- Job: close the back of a robot hand's palm over its drives and circuit board. It carries no working load, only handling.
- Datum: the wrist plane and the seam plane, which meets the front cover all round. Heights run towards the fingers.
- The front cover offers M2 threaded inserts facing backwards: two at 16.2 mm either side of the centre, 6 mm high and 6 mm behind the seam; one 1.4 mm off centre, away from the thumb, 66 mm high and 13 mm behind it.
- A fourth insert faces sideways on the thumb's side, in a tab 5.6 mm wide and 3 mm thick, 66 mm high, 4.5 mm behind the seam and 35.5 mm from the centre.
- The board's rear face lies 15.3 mm behind the seam, from 19 to 53 mm high, with parts on it.
- Three gear cases of the drives come close to the skin. Two are 13 mm wide and reach 13.8 mm behind the seam: one centred 26.4 mm from the centre on the thumb's side, 42.2 to 50.5 mm high, the other 29.1 mm on the far side, 39.7 to 48 mm high. The third lies across, 21.5 to 29.8 mm from the centre on the far side, 23.5 to 36.5 mm high, and reaches 9.8 mm behind the seam.
- A disc on the wrist, 40.6 mm across and 2 mm high, centres the cover.
- The knuckles must stay free to turn, about 85 to 90 mm high.
- Room outside: 90 mm wide, 25 mm behind the seam.
- 200 needed yearly, for indoor use.

A curved shell with no load and 200 a year doesn't justify a mould, so I print it in ABS. It stands on its wrist edge while it is printed.

The wall is 1.8 mm. The back lies 22.5 mm behind the seam at the wrist and 21 mm at the board's upper edge. That clears the board, and leaves its parts a height of 3.9 mm in the middle of that edge and about 2.4 mm at the tightest corner. The rim rises to 85.5 mm behind the knuckles and drops towards the seam, where the fingers need room. Its edge is rounded.

Three 7 mm bosses reach in to the front cover's inserts, so the screws clamp boss on boss and don't bend the shell. Their heads sink into 4.3 mm pockets. Beside the wrist the skin slopes, and a pocket would run out in a feather edge, so both have a small land there. The side screw is countersunk flush, and the front cover's tab lies against the flat end of its boss inside. Shallow pockets inside clear the corners of the drives.

The model, in build123d:

```python
"""Back cover. Rises behind the knuckles. Z = 100 is the wrist plane and Y = 0 the seam; +Y points to the back, -X to the thumb's side."""

import functools
import math
from bisect import bisect
from collections import namedtuple
from itertools import accumulate
from build123d import *

WRIST = 100
SINK_D = 3.8
THUMB_FOOT_Y = -9.8
BLOCK_END = -37
SCREW_Y = 6
PLATE_T = 2.5
PLATE_W = 13
PLATE_BACK = 12.3
GEAR_ROOM = 4.3
GEAR_COVER_T = 1.5
DRIVE_LINK = 17
SWING_LINK = 14.5
PITCH, INDEX_X, KNUCKLE_Y = 18.5, -26.4, 1.5
Size = namedtuple("Size", "proximal middle notch screws rest")
PLAIN = Size(45.5, 21.5, 31, [(-4.3, 15.5), (-4.3, 21.5)], (7, 3, 2))
LONG = Size(48, 23, 35.5, [(-4.3, 15.5), (-4.3, 21.5)], (7, 3, 2))
SHORT = Size(40.5, 18, 26.5, [(-4.3, 15), (-4.3, 21)], (7, 3, 2))
FINGERS = [("index", PLAIN, 187.5, 0), ("middle", LONG, 190.5, 0), ("ring", PLAIN, 188.5, 2), ("little", SHORT, 185, 0)]
SWING_X = -13
SWING_Y = -12
SWING_Z = 130
SWING_SHIFT = DRIVE_LINK - SWING_LINK
COVER_ROOM = 0.3
PALM_ROWS = [(100, -22.5, 22.5, 22.5, 22.5, 22.5, 22.5, 2, 2), (106, -23, 23.3, 22.3, 22.2, 22.3, 22.5, 2.1, 2.15),
             (113, -24.8, 26.3, 21, 20.7, 21, 22.4, 2.5, 2.6), (121, -27.8, 31.3, 20, 19.3, 20, 22.3, 3.1, 3),
             (131, -31.5, 35.6, 20.5, 18.2, 19.5, 22, 3.8, 3.5), (145, -35.6, 38.4, 22, 16.8, 19, 21.5, 5, 4.2),
             (160, -37.2, 39.7, 21.5, 15.3, 18, 20.5, 6, 4.2), (175, -38, 40.2, 17.5, 14.6, 16.5, 18, 7, 4.9), (188, -38, 40.6, 15.5, 14.4, 15.5, 15.2, 7, 7)]
COVER_WALL = 1.8
RIM = [(-45, 176.3), (-8, 178.3), (48, 173.5)]
RIM_RISE, RIM_BLEND, RIM_R = [(-30, 170), (-1.5, 170), (3.5, 185.5), (30, 185.5)], 3, 1.2
WINDOW_X, WINDOW_LOW, WINDOW_TOP, WINDOW_R, WINDOW_EDGE, SILL_Z = -8.5, 109, 145, 6, 1.2, 107
COVER_SCREWS = [(-16.2, 106), (16.2, 106), (INDEX_X + 1.5 * PITCH, 166)]
POST_D, COVER_SEATS = 5.6, (6, 6, 13)  # where the bosses of the two covers meet
COVER_LAND = 13
FLANK_SCREW, FLANK_HEAD_X = (4.5, 166), -37.3  # a sunk screw in the thumb's side ties the back cover to a tab of the palm cover
FLANK_SEAT, FLANK_TAB_ROOT, INSERT_L = -35.5, -5, 3
COVER_CLEAR = 2.3


def between(rows, z):
    """A row at any height, on smooth curves that pass through the given rows and never overshoot them."""
    k = min(max(bisect([r[0] for r in rows], z) - 1, 0), len(rows) - 2)
    rate = lambda i, c: (rows[i + 1][c] - rows[i][c]) / (rows[i + 1][0] - rows[i][0])

    def slope(i, c):
        p, q = rate(max(i - 1, 0), c), rate(min(i, len(rows) - 2), c)
        return 2 * p * q / (p + q) if p * q > 0 else 0

    h = rows[k + 1][0] - rows[k][0]
    t = (z - rows[k][0]) / h
    return [(1 + 2 * t) * (1 - t) ** 2 * rows[k][c] + t * (1 - t) ** 2 * h * slope(k, c) + t * t * (3 - 2 * t) * rows[k + 1][c] + t * t * (t - 1) * h * slope(k + 1, c) for c in range(1, len(rows[0]))]


def steps(a, b, count):
    return [a + (b - a) * k / count for k in range(count + 1)]


def arch(width, height, full, count):
    """Evenly spaced points (-1 to 1, 0 to 1) on half a superellipse of that half width and height; full may differ from end to end."""
    power = lambda t: 2 / (full[t > math.pi / 2] if isinstance(full, tuple) else full)
    fine = [(-math.copysign(abs(math.cos(t)) ** power(t), math.cos(t)), abs(math.sin(t)) ** power(t)) for t in steps(0, math.pi, 600)]
    run = [0, *accumulate(math.hypot((b[0] - a[0]) * width, (b[1] - a[1]) * height) for a, b in zip(fine, fine[1:]))]
    spots = [(bisect(run, s) - 1, s) for s in steps(0, run[-1], count)[1:-1]]
    return [(-1, 0), *(tuple(a + (b - a) * (s - run[i]) / (run[i + 1] - run[i]) for a, b in zip(fine[i], fine[i + 1])) for i, s in spots), (1, 0)]


def bow(points, way):
    """A spline that leaves its first point along way and comes back against it."""
    points = [Vector(p) for p in points]
    step = Vector(way) * (points[1] - points[0]).length
    return Edge.make_spline(points, [step, -step], parameters=list(range(len(points))), scale=False)


def outline(*corners):
    """A face through corners (a, b) or (a, b, radius)."""
    points = [c[:2] for c in corners]
    turn = sum(a[0] * b[1] - a[1] * b[0] for a, b in zip(points, points[1:] + points[:1]))
    with BuildSketch() as sketch:
        Polygon(*(points if turn > 0 else points[::-1]), align=None)
        for a, b, *radius in corners:
            if radius:
                fillet(sketch.vertices().sort_by_distance((a, b, 0))[0], radius[0])
    return sketch.sketch


def discs(d, *centres):
    with BuildSketch() as sketch:
        with Locations(*(centres or [(0, 0)])):
            Circle(d / 2)
    return sketch.sketch


def along_x(sketch, a, b, mode=Mode.ADD):
    """Extrudes a side view (y, z) from x = a to b."""
    return extrude(Plane.YZ.offset(min(a, b)) * sketch, abs(b - a), dir=(1, 0, 0), mode=mode)


def along_y(sketch, a, b, mode=Mode.ADD):
    """Extrudes a front view (x, z) from y = a to b."""
    return extrude(Plane.XZ.offset(-min(a, b)) * sketch, abs(b - a), dir=(0, 1, 0), mode=mode)


def along_z(sketch, a, b, mode=Mode.ADD):
    """Extrudes a plan (x, y) from z = a to b."""
    return extrude(Plane.XY.offset(min(a, b)) * sketch, abs(b - a), dir=(0, 0, 1), mode=mode)


def box(a0, b0, a1, b1, radius=0):
    return outline(*[(a, b, radius) if radius else (a, b) for a, b in ((a0, b0), (a1, b0), (a1, b1), (a0, b1))])


def facing(at, way):
    """The place whose Z points that way."""
    return Plane(tuple(at), z_dir=tuple(way)).location


CUT, KEEP = Mode.SUBTRACT, Mode.INTERSECT
PLATE_END = BLOCK_END - PLATE_T
GEAR_END = PLATE_END - GEAR_ROOM
PLATE_ARC_Y = PLATE_BACK - PLATE_W / 2


def plate_outline(room=0):
    w = PLATE_W / 2 + room
    return outline((-w, THUMB_FOOT_Y - room, 2), (w, THUMB_FOOT_Y - room, 2), (w, PLATE_ARC_Y), (-w, PLATE_ARC_Y)) + discs(2 * w, (0, PLATE_ARC_Y))


def gear_case_room():
    """What the covers leave free round a motor plate and its gear cover."""
    with BuildPart() as part:
        along_z(plate_outline(COVER_ROOM), GEAR_END - GEAR_COVER_T - COVER_ROOM, BLOCK_END)
    return part.part


def palm_points(z, side):
    left, right, thumb_side, hollow, little_side, back, front_full, back_full = between(PALM_ROWS, z)
    mid, half = (left + right) / 2, (right - left) / 2
    if side > 0:
        return [Vector(mid + half * u, back * v, z) for u, v in arch(half, back, back_full, 24)]
    depth = lambda u: hollow + ((thumb_side if u < 0 else little_side) - hollow) * math.sin(u * math.pi / 2) ** 2
    return [Vector(mid + half * u, -depth(u) * v, z) for u, v in arch(half, hollow, front_full, 24)]


def palm_section(z, side, wall=0):
    """Half the palm's section, or of the room that far inside it, which reaches 1 past the seam."""
    points, above = palm_points(z, side), palm_points(z + 0.1, side)
    ways = [Vector(0, side, 0), *(b - a for a, b in zip(points, points[2:])), Vector(0, -side, 0)]
    inward = [Vector(w.Y, -w.X, 0).normalized() * side for w in ways]
    points = [p + n * wall * math.hypot(1, (q - p).dot(n) / 0.1) for p, q, n in zip(points, above, inward)]
    past = Vector(0, -side, 0)
    corners = [points[-1], points[-1] + past, points[0] + past, points[0]] if wall else [points[-1], points[0]]
    return Wire([bow(points, (0, side, 0)), *(Edge.make_line(a, b) for a, b in zip(corners, corners[1:]))])


@functools.cache
def palm_body(side, wall=0):
    past = 0.5 if wall else 0
    return Solid.make_loft([palm_section(z, side, wall) for z in steps(WRIST - past, PALM_ROWS[-1][0] + past, 20)])


def above_rim():
    with BuildPart() as part:
        with BuildSketch(mode=Mode.PRIVATE) as arc:
            with BuildLine():
                ThreePointArc(*RIM)
                Polyline(RIM[2], (RIM[2][0], 200), (RIM[0][0], 200), RIM[0])
            make_face()
        along_y(arc.sketch, -30, 30)
        along_x(outline(*RIM_RISE[:2], *[(*p, RIM_BLEND) for p in RIM_RISE[2:-1]], RIM_RISE[-1], (30, 200), (-30, 200)), -50, 50, KEEP)
        fillet(part.edges().filter_by(GeomType.ELLIPSE), RIM_BLEND)
    return part.part


def palm_shell(side):
    """Half the palm's wall with its rounded rim; the front half has the thumb's window."""
    def skin_edges(low, high):
        skin = part.faces().filter_by(GeomType.BSPLINE).sort_by(Axis.Y)[-1 if side > 0 else 0]
        return skin.edges().filter_by(lambda e: abs((e @ 0.5).Y) > 0.01 and low < (e @ 0.5).Z < high)

    with BuildPart() as part:
        add(palm_body(side))
        add(above_rim(), mode=CUT)
        fillet(skin_edges(RIM_RISE[0][1], PALM_ROWS[-1][0]), RIM_R)
        if side < 0:
            along_y(box(-60, WINDOW_LOW, WINDOW_X, WINDOW_TOP, WINDOW_R), -30, 1, CUT)
            fillet(skin_edges(SILL_Z, WINDOW_TOP + 1), WINDOW_EDGE)
        add(palm_body(side, COVER_WALL), mode=CUT)
        room = gear_case_room()
        with Locations(KNUCKLES[0], KNUCKLES[-1], SWING_DRIVE):
            add(room, mode=CUT)
    return part.part


def flank_tab(room=0):
    (y, z), r = FLANK_SCREW, POST_D / 2 + room
    return discs(2 * r, FLANK_SCREW) + box(FLANK_TAB_ROOT, z - r, y, z + r)


FINGER_X = [INDEX_X + k * PITCH for k in range(len(FINGERS))]
KNUCKLES = [Pos(x, KNUCKLE_Y, f[2]) for x, f in zip(FINGER_X, FINGERS)]
SWING_SCREW_Y = SWING_Y + SCREW_Y
SWING_DRIVE = Plane((SWING_X - SWING_SHIFT, SWING_SCREW_Y + SCREW_Y, SWING_Z), (0, 0, -1), (-1, 0, 0)).location

with BuildPart() as bosses:
    for at, seat in zip(COVER_SCREWS, COVER_SEATS):
        along_y(discs(7, at), seat, 25)
    along_x(discs(POST_D, FLANK_SCREW), FLANK_HEAD_X, FLANK_SEAT)
    add(palm_body(1, COVER_WALL / 2), mode=KEEP)
with BuildPart() as part:
    add(palm_shell(1))
    add(bosses.part)
    for at, seat in zip(COVER_SCREWS, COVER_SEATS):
        along_y(discs(COVER_CLEAR, at), seat, 25, CUT)
        along_y(discs(4.3, at), seat + 2, 25, CUT)
    along_y(discs(4.3, *[(x + math.copysign(1.5, x), z) for x, z in COVER_SCREWS[:2]]), COVER_LAND, 25, CUT)
    along_x(flank_tab(COVER_ROOM), FLANK_SEAT, FLANK_SEAT + INSERT_L, CUT)
    with Locations(facing((FLANK_HEAD_X, *FLANK_SCREW), (-1, 0, 0))):
        CounterSinkHole(COVER_CLEAR / 2, SINK_D / 2, INSERT_L, 90)

result = part.part
```
